A flat ABS suction duct in a floor robot is open on top and needs closing airtight for life, against 1,500 Pa below room pressure, 100,000 times a year. In plan, from the robot's centre (x right, y forward), its 1.6 mm wall follows a band stretched round circles of radius 4 at (±30.6, −40.8), 8 at (26.6, −28) and 27 at (−68, 12), and its mouth has a flange 72 mm wide from y −44.8 to −42.8, on whose face a foam frame reaches 3.6 mm above the rim; the dust bin's lid presses on it up to 1.6 mm above the rim. Posts 5.6 mm wide stand level with the rim at (−49, 23), (−87, 23) and (−68, −10), where M3 screws pass down into the fan, and other parts begin 3 mm above the rim, or 7 mm over the posts.

ABS again, because it can be welded to the duct, which is tight without a gasket or more screws. The lid is a flat injection moulding, 1.6 mm thick. Over the 54 mm round end, suction bows it by only about 0.06 mm as a simply supported disc. It bows most at the mouth, where its edge is free over the 64 mm wide opening: as a simply supported strip of ABS at 2,300 MPa, by 5 × 0.0015 × 64⁴ / (32 × 2,300 × 1.6³) = 0.4 mm. The air path is 8.2 mm high, so the lid needs no ribs in it.

A lip 1.2 mm deep drops inside the duct's wall with 0.15 mm of clearance and holds the lid in place for welding. It is cut away round the three posts, and it stops short of the mouth to leave the opening free. Three 3.2 mm holes let the fan's screws clamp lid, duct and fan together.

At the mouth the plate widens to the flange's 72 mm, so its edge there gives the foam frame a face to stick to above the opening, as high as the bin's lid presses. The foam's top 2 mm stands free.

The part in FreeCAD (millimetres):

```python
"""Duct lid. The origin is the robot's centre at floor level; the duct's rim is at z = 71.8."""

import math
import FreeCAD as App
import Part
from FreeCAD import Vector

WALL = 2
FAN_AT = (-68, 12)
FAN_SCREW_R = 22
DUCT_T, DUCT_TOP, DUCT_MOUTH_W, DUCT_MOUTH_Y = 1.6, 71.8, 66, -44.8


def polar(r, angle, about=(0, 0)):
    return about[0] + r * math.cos(math.radians(angle)), about[1] + r * math.sin(math.radians(angle))


def bearing(a, b):
    return math.degrees(math.atan2(b[1] - a[1], b[0] - a[0]))


def hull(*circles):
    """A band stretched round circles (place, radius), listed counter-clockwise."""
    pairs = list(zip(circles, circles[1:] + circles[:1]))
    ways = [bearing(a, b) - math.degrees(math.acos((ra - rb) / math.dist(a, b))) for (a, ra), (b, rb) in pairs]
    edges = []
    for ((a, ra), (b, rb)), way, onward in zip(pairs, ways, ways[1:] + ways[:1]):
        arc = [Vector(*polar(rb, way + (onward - way) % 360 * k / 2, b), 0) for k in range(3)]
        edges.append(Part.LineSegment(Vector(*polar(ra, way, a), 0), arc[0]).toShape())
        edges.append(Part.Arc(*arc).toShape())
    return Part.Face(Part.Wire(edges))


def prism(face, start, end):
    return face.translated(Vector(0, 0, start)).extrude(Vector(0, 0, end - start))


def drills(d, places, start, end):
    return [Part.makeCylinder(d / 2, end - start, Vector(x, y, start)) for x, y in places]


FAN_TURNS = (30, 150, 270)
FAN_SCREWS = [polar(FAN_SCREW_R, angle, FAN_AT) for angle in FAN_TURNS]


def duct_outline(inset):
    half = DUCT_MOUTH_W / 2 + DUCT_T
    corners = ((-half + 4, DUCT_MOUTH_Y + 4), 4), ((half - 4, DUCT_MOUTH_Y + 4), 4), ((half - 8, -28), 8), (FAN_AT, 27)
    return hull(*((at, r - inset) for at, r in corners))


def make_duct_lid():
    plate = prism(duct_outline(0), DUCT_TOP, DUCT_TOP + DUCT_T)
    lip = Part.makeBox(DUCT_MOUTH_W + 6, WALL, DUCT_T, Vector(-DUCT_MOUTH_W / 2 - 3, DUCT_MOUTH_Y, DUCT_TOP))
    lid = plate.fuse(lip).removeSplitter()

    # locating rim inside the duct, open at the mouth
    rim = prism(duct_outline(DUCT_T + 0.15), DUCT_TOP - 1.2, DUCT_TOP)
    rim = rim.cut(prism(duct_outline(DUCT_T + 1.2), DUCT_TOP - 2, DUCT_TOP + 1))
    rim = rim.common(Part.makeBox(180, 54 - DUCT_MOUTH_Y, 4, Vector(-120, DUCT_MOUTH_Y + 6, DUCT_TOP - 2)))
    lid = lid.fuse(rim).removeSplitter()

    # fan screws: room for the heads below, holes through the plate
    for drill in drills(9.5, FAN_SCREWS, DUCT_TOP - 2, DUCT_TOP) + drills(3.2, FAN_SCREWS, DUCT_TOP - 1, DUCT_TOP + 3):
        lid = lid.cut(drill)
    return lid.removeSplitter()


result = make_duct_lid()
Part.show(result)
```
